The right wall of a bench laser chiller's case, 2,000 a year. Positions are mm back from the case's front edge / mm above the bench.

Top cover: its 1.5 mm 5052 aluminium edge ends flush at 328.9 high, 63 to 254 back.
Floor: underside 5.5 high; M3 screws 9 inside the wall's face, at 8, 51, 146 and 216 back. The wall carries 180 N, half a 360 N lift.
Bezel: edge upright to 276 high, then 40° back. Flush M3 screws at 12/125, 44/301; rear panel 243/62, 243/301; stay 135/301.
Filter door: 128 × 240 at 98/156, legs 7 deep, drawn out rising 20°; its M3 screw at 98/291.
Couplings: 195/40 and 229.5/40, clamping the wall against blocks behind; O-rings 2 thick, 17 outside. Block screws ±10/∓10.
Switch: 28.5 × 32.5 at 192.5/92. C14 inlet: 20.5 × 28 at 227/92, screws ±20 vertically. D-sub: 227/153.5, screws ±12.5.
Studs: M5, welded to the inside; earth at 211/133 and 203/155, mains wire holder at 195/119.

The wall carries 180 N from the top cover to the floor and seats every connection on this side. I use the top cover's own material, 1.5 mm 5052-H32 aluminium, so the two can be welded and dressed flush before black powder coating. It is laser-cut and bent once.

The 15 mm return below bears the floor. With the load at its inner edge, 180 N × 14.25 mm = 2.6 N·m, which is 27 MPa over the 254 mm length.

The door opening, 134 × 246 mm, leaves 3 mm all round. A 7 mm leg drawn out at 20° rises 2.5 mm, so it just passes. The door screw's 9 mm hole allows for the same rise.

Each 18.2 mm port hole houses an O-ring, and the sheet sets its squeeze: 2 mm to 1.5 mm, or 25%. The port seats are therefore masked from powder. So are the two earth studs and the wall round them, because the case's earth needs bare metal. Flush screws get 5.5 mm countersinks, which leave a 0.45 mm land.

Every opening serves a neighbour named above. A spare hole would only leave the case open.

The part in CadQuery (millimetres):

```python
"""Cover side."""

from math import radians, tan
import cadquery as cq

BOTH = (-1, 1)
T, BEND_R = 1.5, 1.5
BEND = T + BEND_R
M3_CLEAR = 3.4
M3_CLINCH = 4.2
FLUSH_HEAD = 5.5  # countersink for small-head M3 screws, which leaves a land in the sheet
HALF_W, DEPTH, BOTTOM = 98, 254, 4
TOP_FRONT, KNEE, SLOPE = 63, 276, 40
SEAM_Z = KNEE + TOP_FRONT * tan(radians(SLOPE))  # top cover and both sides bent as one deep U would strike the brake's ram: this side is welded on here and dressed flush
RETURN_W = 15
BASE_Z = BOTTOM + T
UPPER_ROW, REAR_ROW, UNDER_ROW = 301, 243, 89
MID_Z = 156
DOOR_Y = 98
DOOR_W = 128
DOOR_H = 240
DOOR_GAP = 3
THUMB_Z = 291
THUMB_ROOM = 9
SEAL_ROOM = 18.2
PORT_YS = (195, 229.5)
PORTS_Z = 40
PORT_SCREW = 10
SWITCH_Y, SOCKET_Y, MAINS_Z, SERIAL_Z = 192.5, 227, 92, 153.5
SWITCH_CUT = (29, 33)
INLET_CUT, INLET_PITCH = (21, 28.5), 40  # IEC 60320 C14 with a filter can
SERIAL_CUT = (11, 18.5)
SERIAL_PITCH = 25

# Places on the side, as (y, z)
DOOR, THUMB = (DOOR_Y, MID_Z), (DOOR_Y, THUMB_Z)
SWITCH, INLET, SERIAL = (SWITCH_Y, MAINS_Z), (SOCKET_Y, MAINS_Z), (SOCKET_Y, SERIAL_Z)
PORTS = [(y, PORTS_Z) for y in PORT_YS]
INLET_EARS = [(SOCKET_Y, MAINS_Z + s * INLET_PITCH / 2) for s in BOTH]
JACK_POSTS = [(SOCKET_Y, SERIAL_Z + s * SERIAL_PITCH / 2) for s in BOTH]
FLUSH = {"bezel": [(12, 125), (44, UPPER_ROW)],
         "rear": [(REAR_ROW, z) for z in (62, UPPER_ROW)],
         "stay": [(135, UPPER_ROW)],
         "ports": [(y + s * PORT_SCREW, z - s * PORT_SCREW) for y, z in PORTS for s in BOTH]}
COVER_SUNK = FLUSH["bezel"] + FLUSH["rear"] + FLUSH["stay"] + FLUSH["ports"]


def slab(place, w, h, r):
    return (
        cq.Workplane("YZ", origin=(HALF_W, *place))
        .rect(w, h)
        .extrude(-T)
        .edges("|X")
        .fillet(r)
    )


def right_side():
    # Bent sheet: the return under the cover, the bend and the side up to the seam
    part = (
        cq.Workplane("XZ")
        .moveTo(HALF_W - RETURN_W, BOTTOM)
        .lineTo(HALF_W - BEND, BOTTOM)
        .tangentArcPoint((BEND, BEND))
        .lineTo(HALF_W, SEAM_Z)
        .lineTo(HALF_W - T, SEAM_Z)
        .lineTo(HALF_W - T, BOTTOM + BEND)
        .tangentArcPoint((-BEND_R, -BEND_R))
        .lineTo(HALF_W - RETURN_W, BASE_Z)
        .close()
        .extrude(-DEPTH)
    )

    # Sloping front
    part = part.cut(
        cq.Workplane("YZ")
        .polyline([(0, KNEE), (TOP_FRONT, SEAM_Z), (0, SEAM_Z)])
        .close()
        .extrude(HALF_W)
    )

    for place, size, r in (
        (DOOR, (DOOR_W + 2 * DOOR_GAP, DOOR_H + 2 * DOOR_GAP), 1),
        (SWITCH, SWITCH_CUT, 0.5),
        (INLET, INLET_CUT, 2),
        (SERIAL, SERIAL_CUT, 2),
    ):
        part = part.cut(slab(place, *size, r))

    outside = cq.Workplane("YZ", origin=(HALF_W, 0, 0))
    for places, d in (
        (PORTS, SEAL_ROOM),
        (INLET_EARS, M3_CLINCH),
        (JACK_POSTS, 3.2),
        ([THUMB], THUMB_ROOM),
    ):
        part = part.copyWorkplane(outside).pushPoints(places).hole(d, T)
    part = part.copyWorkplane(outside).pushPoints(COVER_SUNK).cskHole(M3_CLEAR, FLUSH_HEAD, 90, T)

    # Screws in the return
    return (
        part.copyWorkplane(cq.Workplane("XY", origin=(0, 0, BASE_Z)))
        .pushPoints([(UNDER_ROW, y) for y in (8, 51, 146, 216)])
        .hole(M3_CLEAR, T)
    )


result = right_side()
```
